- Trim panel round the six keys of a handheld meter, lying in a shallow recess in the case.
- Datum: x from the centre line, y from the meter's foot.
- Recess: 0.5 mm deep, about 60 to 61 mm wide, from y = 16.8 mm up. In the middle of its foot a tongue rises 3.2 mm into it, about 36 mm wide at its root and 30 mm at its top.
- Display window: 1 mm thick, in the same recess, lower edge at y = 71.6 mm; the two faces lie flush.
- Five keys of 14.6 x 9 mm, corner radius 1.8 mm: at (0, 60.05), (19, 60.05), (-19, 46.75), (0, 46.75) and (19, 46.75). They move straight in and must not rub.
- A raised guard of the case, 18 x 13 mm with 3.3 mm corners, comes through at (-19, 60.05).
- Fingers slide over the panel all day.
- Yearly need: 20,000.

Flush with a 1 mm window in the same recess means 1 mm thick. I leave 0.2 mm of play at the recess's edge, 0.1 mm to the window, 0.2 mm round the guard and 0.45 mm round each key, so that a key pressed off centre doesn't rub.

These holes leave narrow webs: about 1.6 mm between the guard's hole and the key below it. A die-cut sheet could hold them, but would leave a square outer edge under the fingers. So I mould the panel in ABS, which gives a 0.4 mm rounded outer edge in the same shot. The edge that meets the window stays sharp, for a tight joint. The hidden face is flat, both for the double-sided tape that holds it and for parting the mould.

The part in FreeCAD (millimetres):

```python
"""Key panel."""

import FreeCAD as App
import Part
from FreeCAD import Vector

OPENING_FOOT, OPENING_HEAD, OPENING_R, BEVEL = (30.4, 16.3), (31.6, 138), 3, 2.4
TONGUE_X0, TONGUE_X1, TONGUE_H = 18, 14.7, 3.2
PLAY = 0.2
SHEET_T = 1
SHEET_GAP = 0.7
PANEL_TOP = 71.6
KEY_Y, KEY_PITCH = 53.4, (19, 13.3)
KEYS = [(i * KEY_PITCH[0], KEY_Y + j * KEY_PITCH[1] / 2) for j in (1, -1) for i in (-1, 0, 1)]
KEY_SIZES = [(13.6, 8.2, 1.3)] + 5 * [(14.6, 9, 1.8)]  # width, height, corner; the power key first
KEY_GAP = 0.35
GUARD = (18, 13, 3.3)


def upright_edges(shape):
    return [e for e in shape.Edges if abs(e.CenterOfMass.z - SHEET_T / 2) < 0.01]


def rounded(size, grow=0, at=((0, 0),)):
    """Rectangles of a width, height and corner radius, grown all round, as thick as the sheet."""
    width, height = size[0] + 2 * grow, size[1] + 2 * grow
    blocks = []
    for x, y in at:
        block = Part.makeBox(width, height, SHEET_T, Vector(x - width / 2, y - height / 2, 0))
        blocks.append(block.makeFillet(size[2] + grow, upright_edges(block)))
    return Part.makeCompound(blocks)


def mirrored(half):
    return [*half, *[(-x, y) for x, y in reversed(half)]]


def opening(inset=0):
    """The face opening with the tongue at its foot, as thick as the sheet."""
    foot = OPENING_FOOT[1]
    points = mirrored([(TONGUE_X1, foot + TONGUE_H), (TONGUE_X0, foot), OPENING_FOOT, OPENING_HEAD])
    outline = Part.makePolygon([Vector(x, y, 0) for x, y in points + points[:1]])
    face = Part.Face(outline)
    if inset:
        face = face.makeOffset2D(-inset, join=2)
    sheet = face.extrude(Vector(0, 0, SHEET_T))
    corners = [e for e in upright_edges(sheet) if abs(e.CenterOfMass.x) > TONGUE_X0 + BEVEL]
    return sheet.makeFillet(OPENING_R - inset, corners)


below_top = Part.makeBox(
    3 * OPENING_HEAD[0], PANEL_TOP - 0.1, SHEET_T, Vector(-1.5 * OPENING_HEAD[0], 0, 0)
)

panel = opening(SHEET_GAP).common(below_top)
rim = [
    e
    for e in panel.Edges
    if e.CenterOfMass.z > SHEET_T - 0.01 and e.CenterOfMass.y < PANEL_TOP - 0.11
]
panel = panel.makeFillet(0.4, rim)
panel = panel.cut(rounded(GUARD, PLAY, KEYS[:1]))
panel = panel.cut(rounded(KEY_SIZES[1], KEY_GAP + 0.1, KEYS[1:]))

result = panel.removeSplitter()
Part.show(result)
```
